- Keeps water, salt and lining dust out of one end of a brake cylinder, where a piston pushes a tappet in and out.
- Datum: a shoulder on the iron body; sizes run outward at rest.
- Body: groove 26 mm across from 0 to 3.5 mm, then a rim of 29 mm up to 9.5 mm. The bore's mouth is 20.1 mm.
- Tappet: neck 10 mm across from 9.5 to 15 mm, then a 16 mm head. The neck may turn. The boot can be fitted over a 7 mm shank, before the piston is joined.
- Travel: 5 mm outward in use, and up to 5 mm inward, until the piston meets the one opposite. In the box it must stop the piston against a spring of a few newtons.
- Room: 20 mm from the axis.
- -40 to 120 °C, traces of glycol fluid.
- 100,000 a year.

The travel is taken by a fold that rolls, so the rubber need not stretch during a stroke. EPDM stands the weather and the brake fluid.

The outer bead is 24.7 mm inside and 3.2 mm wide, and grips the groove with 5% stretch. A sleeve clears the rim, turns inward at 15 mm and dips back to the hub. When the piston goes 5 mm inward, the dip follows it into the bore's mouth, and the 16 mm head stops 0.5 mm outside. Between the head's diameter and the mouth's there is 2 mm all round for the 1.3 mm wall. But the dip is moulded 20.6 mm across and must give by 0.5 mm to enter; that the mouth's edge neither pinches nor cuts it is to be tested. The fold's wall is 1.3 mm, thin enough to roll. Its slack should run out at about 8.5 mm of travel, where the boot holds the piston; this is to be tested.

The hub is 13 mm outside with a 9.4 mm hole. It fills all but 0.3 mm of the neck's length and is stretched 6%. It goes on over the shank, because the 16 mm head would stretch it 70%.

The boot is compression moulded and parts at its largest diameter, 34.2 mm. The beads strip off the core.

The part in FreeCAD (millimetres):

```python
"""Boot."""

import math

import FreeCAD as App
import Part
from FreeCAD import Vector

SHOULDER_X = 27
BEAD_GROOVE_W = 3.5
RIM_D = 29
PISTON_GAP = 5
PISTON_L = 34
NECK_L = 5.5
BOOT_D, BOOT_WAIST_D, BOOT_L, BOOT_ROLL_R, BOOT_RECESS_D, BOOT_RECESS_R = 34, 33.6, 15, 4.4, 18, 2.2
SEAM_D, SEAM_Z, SEAM_STEP = 34.2, 10.3, 0.2
BOOT_WALL, BOOT_FOLD, BOOT_HUB_D, BOOT_PLAY = 1.3, 11.8, 13, 0.3
BOOT_BEAD_D, BOOT_HOLE_D = 24.7, 9.4  # both holes are drawn free, and stretch by 5 to 6%
PISTON_END = PISTON_GAP / 2 + PISTON_L


def section(*corners):
    """Face of a half section, from corners (diameter, z) or (diameter, z, fillet)."""
    points = [Vector(c[0] / 2, 0, c[1]) for c in corners]
    arcs, starts, ends = [], [], []
    for i, (p, c) in enumerate(zip(points, corners)):
        if c[2:]:
            r = c[2]
            u = (points[i - 1] - p).normalize()
            v = (points[(i + 1) % len(points)] - p).normalize()
            half = u.getAngle(v) / 2
            length = r / math.tan(half)
            start, end = p + u * length, p + v * length
            middle = p + (u + v).normalize() * (r / math.sin(half) - r)
            arcs.append(Part.Arc(start, middle, end).toShape())
        else:
            start = end = p
            arcs.append(None)
        starts.append(start)
        ends.append(end)
    edges = []
    for i, arc in enumerate(arcs):
        if arc:
            edges.append(arc)
        edges.append(Part.LineSegment(ends[i], starts[(i + 1) % len(starts)]).toShape())
    return Part.Face(Part.Wire(edges))


w, bead_l = BOOT_WALL, BEAD_GROOVE_W - BOOT_PLAY
hub_from, hub_to = PISTON_END + BOOT_PLAY - SHOULDER_X, PISTON_END + NECK_L - SHOULDER_X
roll_d, fold_d = SEAM_D - 2 * SEAM_STEP, BOOT_RECESS_D + 2 * w
sleeve = [(BOOT_WAIST_D - 0.6, 0, 1), (BOOT_D, bead_l, 10), (BOOT_WAIST_D, SEAM_Z - w, 2), (SEAM_D, SEAM_Z - SEAM_STEP), (SEAM_D, SEAM_Z)]
roll = [(roll_d, SEAM_Z), (roll_d, BOOT_L, BOOT_ROLL_R), (BOOT_RECESS_D, BOOT_L, BOOT_RECESS_R), (BOOT_RECESS_D, BOOT_FOLD, 0.7)]
hub = [(BOOT_HUB_D, BOOT_FOLD, 0.9), (BOOT_HUB_D, hub_to, 0.5), (BOOT_HOLE_D, hub_to, 0.6), (BOOT_HOLE_D, hub_from, 0.5), (BOOT_HUB_D, hub_from, 1)]
inside = [(fold_d, BOOT_FOLD - w, 1.8), (fold_d, BOOT_L - w, BOOT_RECESS_R - w), (roll_d - 2 * w, BOOT_L - w, BOOT_ROLL_R - w)]
bead = [(RIM_D + 2 * BOOT_PLAY, bead_l, 0.3), (BOOT_BEAD_D, bead_l, 0.5), (BOOT_BEAD_D, 0, 0.5)]

result = section(*sleeve, *roll, *hub, *inside, *bead).revolve(Vector(0, 0, 0), Vector(0, 0, 1), 360)
Part.show(result)
```
